- Closes the back of a hollow joint motor in a robot arm, and seats the whole unit in the arm's link.
- Datum: motor axis; z = 0 is the housing's rear face, z points into the motor.
- Housing: 70 mm bore, 94 mm outside; on an 84 mm circle eight M4 threads from 22.5°, two M2.5 at ±90°, a 3 mm dowel at 0°.
- Link: 12 mm eye with a 66 mm bore. The M4 screws pass through link and cover.
- Brake, inside: 50 mm across, three M3 threads on a 36 mm circle from 30°; must run centred.
- Encoder cap, outside: 62.5 mm across, two M3 screws on a 56 mm circle at ±90°. Encoder heads: M2.5 screws at (±8, 19).
- A 19.5 mm shaft turns through it.
- The motor's MR30 plug must pass at 180°, 27.5 mm out.
- Joint torque: 102 N m, and 200 N m at peak.
- Sixty a year, indoors.

Four neighbours must share one axis, so I turn the part from 6061 and give each its own register. Inside, a ring 3 mm high fits the housing's 70 mm bore with its outside and the 50 mm brake with its inside. Outside, a 3 mm rim centres the link on 66 mm, and a 1.5 mm recess in it takes the encoder cap.

The flange under the link is only 3 mm thick, because it is clamped rather than bent. The peak torque asks 200 / 0.042 / 8 = 595 N of each M4 screw by friction. At a coefficient of 0.15 that needs 4 kN of clamping, about all that a class 8.8 screw gives, so the screws must be class 12.9, tightened to 5 kN.

Two countersunk M2.5 screws hold the cover while the unit is off the arm, and their heads lie flush under the link. The floor is 4.5 mm, for the encoders' threads. The shaft passes a 22 mm bore with over 1 mm round it. A curved slot, 8 mm wide, lets the plug through.

CAD program (CadQuery, mm):

```python
"""Rear cover 25. Here z = 0 is the joint's output face, so the housing's rear face lies at z = -93; z points into the motor."""

import math
import cadquery as cq

CLEAR = {2.5: 2.9, 3: 3.4, 4: 4.5}
EDGE = 0.5  # lead-in chamfer
PLAY = 0.04  # off a pilot or a glued seat
BIG = dict(m=4, body_d=94, mount_screws=84, length=96, stator=(70, 42, 28), brake=(50, 13))
LEAD_SLOT = dict(r=27.5, wide=8, angle=30)
COVER = dict(flange=3, floor=4.5, pilot=66, pilot_high=3, spigot=3, bore=22, brake_screws=36)
CAP = dict(d=62.5)
ENCODER = dict(screws=((-8, 19), (8, 19)))
BOARD = dict(posts=56)
SCREW_COUNT = 8
DOWEL_D = 3


def broken(profile):
    """The corners (r, z) of a turned profile; a third number breaks that corner with a chamfer."""
    points = []
    for k, (r, z, *size) in enumerate(profile):
        for other in (profile[k - 1], profile[(k + 1) % len(profile)]) if size else ():
            share = size[0] / math.dist((r, z), other[:2])
            points.append((r + (other[0] - r) * share, z + (other[1] - z) * share))
        points += [] if size else [(r, z)]
    return points


OFFSET = 180 / SCREW_COUNT  # a dowel stands between two screws


def cover_profile(j):
    """Its spigot centres it in the housing, and the brake in it."""
    seat = -j["length"]
    rear = seat + COVER["flange"]
    outside = rear - COVER["floor"]
    spigot, pilot = (j["stator"][0] - PLAY) / 2, (COVER["pilot"] - PLAY) / 2
    bore, brake, body = COVER["bore"] / 2, j["brake"][0] / 2, j["body_d"] / 2
    return [(bore, rear), (brake, rear), (brake, rear + COVER["spigot"], EDGE), (spigot, rear + COVER["spigot"], EDGE), (spigot, rear),
            (body, rear, 0.3), (body, seat, 0.3), (pilot, seat), (pilot, seat - COVER["pilot_high"], EDGE),
            (CAP["d"] / 2, seat - COVER["pilot_high"], 0.3), (CAP["d"] / 2, outside), (bore, outside, EDGE)]


def lead_slot(depth):
    """Where the leads of motor and brake pass the rear cover."""
    inner, outer = LEAD_SLOT["r"] - LEAD_SLOT["wide"] / 2, LEAD_SLOT["r"] + LEAD_SLOT["wide"] / 2
    half = math.radians(LEAD_SLOT["angle"] / 2)
    x, y = -math.cos(half), math.sin(half)
    return (
        cq.Workplane("XY")
        .moveTo(outer * x, outer * y)
        .threePointArc((-outer, 0), (outer * x, -outer * y))
        .tangentArcPoint((inner * x, -inner * y), relative=False)
        .threePointArc((-inner, 0), (inner * x, inner * y))
        .tangentArcPoint((outer * x, outer * y), relative=False)
        .close()
        .extrude(-depth)
    )


j = BIG

cover = (
    cq.Workplane("XZ")
    .polyline(broken(cover_profile(j)))
    .close()
    .revolve(360, (0, 0, 0), (0, 1, 0))
)

# mount screws, dowel, brake screws, cap screws and encoder screws
top = cq.Workplane("XY", origin=(0, 0, COVER["flange"] - j["length"] + COVER["spigot"]))
cover = (
    cover.copyWorkplane(top)
    .polarArray(j["mount_screws"] / 2, OFFSET, 360, SCREW_COUNT)
    .hole(CLEAR[j["m"]])
    .pushPoints([(j["mount_screws"] / 2, 0)])
    .hole(DOWEL_D + 0.2)
    .polarArray(COVER["brake_screws"] / 2, 30, 360, 3)
    .hole(CLEAR[3])
    .pushPoints([(0, BOARD["posts"] / 2), (0, -BOARD["posts"] / 2)])
    .hole(3)
    .pushPoints(ENCODER["screws"])
    .hole(2.5)
)

# keepers, sunk into the flange's outer face
flange_face = cq.Workplane(cq.Plane(origin=(0, 0, -j["length"]), xDir=(1, 0, 0), normal=(0, 0, -1)))
cover = (
    cover.copyWorkplane(flange_face)
    .pushPoints([(0, j["mount_screws"] / 2), (0, -j["mount_screws"] / 2)])
    .cskHole(CLEAR[2.5], 5.6, 90)
)

result = cover.cut(lead_slot(j["length"] + COVER["pilot_high"]))
```
